Our treatment cart is nose-heavy and needs ballast in both rear legs. I want at least 6.8 kg in each, centred on the midpoint between two M10 studs. The studs are 100 mm apart along the cart and stand 90 mm out of a flat steel deck; a nut 8.4 mm high goes on each.

Take that midpoint on the deck as the datum. The inner wall of the leg is 31 mm away and the outer cover 32 mm. Toward the rear the cover slants: you have 105 mm at the inner wall, but only 83 mm at the outer side. Forward there is free room. The other leg is a mirror image, and I'd like one part number for both. Expect knocks at door sills and damp floors. We need 80 a year.

The leg gives little height and width, so the material must be dense and cheap: S235 steel, zinc plated against damp. Stock flat bar of 80 x 60 mm nearly fills the section. With 80 mm under the nuts, 88.4 mm of the 90 mm studs is used.

I saw it 185 mm long, which gives 185 x 60 x 80 mm less two holes, or 6.85 kg. The rear end is mitred at 20 degrees to follow the cover: it reaches 103 mm on the inner side and 82 mm on the outer. A square end at 82 mm would lose 0.4 kg, and length added in front instead would shift the weight off the studs' midpoint. The front end stays square.

Two plain 11 mm holes at 50 mm either side of the middle drop over the studs. They go right through and the section is symmetrical, so the same piece turned over fits the other leg.

CAD program (build123d, mm):

```python
"""Counterweight. It balances the cart's heavy nose against a push on the handle. Its mitred end follows the slanting cover, and it is turned over for the other leg.
The origin is at half its height, 40 mm above the datum on the deck; x runs to the rear and y to the outer cover."""

import math
from build123d import *

def tan(degrees):
    return math.tan(math.radians(degrees))


WEIGHT_L = 185
WEIGHT_W = 60
WEIGHT_H = 80
WEIGHT_MITRE = 20
WEIGHT_HOLES, WEIGHT_HOLE_D = (-50, 50), 11

end, half, lean = WEIGHT_L / 2, WEIGHT_W / 2, WEIGHT_W / 2 * tan(WEIGHT_MITRE)
with BuildPart() as weight:
    with BuildSketch():
        Polygon((-end, -half), (end + lean, -half), (end - lean, half), (-end, half), align=None)
    extrude(amount=WEIGHT_H / 2, both=True)
    with Locations(*[(x, 0) for x in WEIGHT_HOLES]):
        Hole(WEIGHT_HOLE_D / 2)

result = weight.part
```
